A coating chamber has a spare port on its left side for a source to be added later, aimed up at the wafer. This part joins the port's flange to the chamber wall.
- Datum: the chamber's upright axis and the top of its floor.
- The CF100 flange's face is centred 339 mm left of the axis and 100 mm up. It looks outward and 30° below level.
- The flange is bored to fit this part, which ends square against a shoulder 8 mm behind the face. Clear bore: 100 mm.
- The wall is upright, 6 mm thick, of 304L. Its inner face is 250 mm from the axis: flat in front of the port's middle, round behind it.
- An evaporator stands close by inside, so the part may reach at most 15 mm into the chamber.
- The joint to the wall is made from inside.
- Load: outside air, and a 3 kg blank flange.
- 20 a year.

The port meets an upright wall at 30°, and that decides the shape of this tube's inner end. Cut square, the end would lean: to clear the wall at one edge, it would reach 104 x sin 30° = 52 mm further in at the other. That breaks the 15 mm limit.

So the inner end is sawn at 30° and stands upright, parallel to the wall. It lies 243 mm from the axis. That is 7 mm inside the wall at the port's middle and still 1.7 mm at the side where the wall curves in, so the whole rim can be welded from inside.

The tube is 304L like the wall, 104 mm outside and 100 mm inside. It measures 103 mm along its axis, 73 mm on the short side and 133 mm on the long one. The flange end is square.

A 2 mm wall is enough: the outside air stresses it with 0.1 x 52 / 2 = 2.6 MPa, and the blank flange adds little.

The model, in build123d:

```python
"""Slant tube. The origin is the middle of its square end, at the flange's shoulder, not the brief's datum.

z points out of the chamber along the tube, 30 degrees below level; y points to the tube's upper side.
"""

from math import cos, radians, sin
from build123d import *

SLANT = 30
SLANT_TUBE = 104
SLANT_BORE = 100
SLANT_L = 103
CUT = Mode.SUBTRACT


def boss(d, z, at=((0, 0),), on=Plane.XY, mode=Mode.ADD):
    with BuildSketch(on.offset(z[0])) as outline, Locations(*at):
        Circle(d / 2)
    extrude(outline.sketch, z[1] - z[0], dir=on.z_dir, mode=mode)


def drill(d, z, at=((0, 0),), on=Plane.XY):
    boss(d, z, at, on, CUT)


with BuildPart() as tube:
    boss(SLANT_TUBE, (-2 * SLANT_L, 0))
    drill(SLANT_BORE, (-2 * SLANT_L, 0))
    split(bisect_by=Plane((0, 0, -SLANT_L), z_dir=(0, sin(radians(SLANT)), cos(radians(SLANT)))))

result = tube.part
```
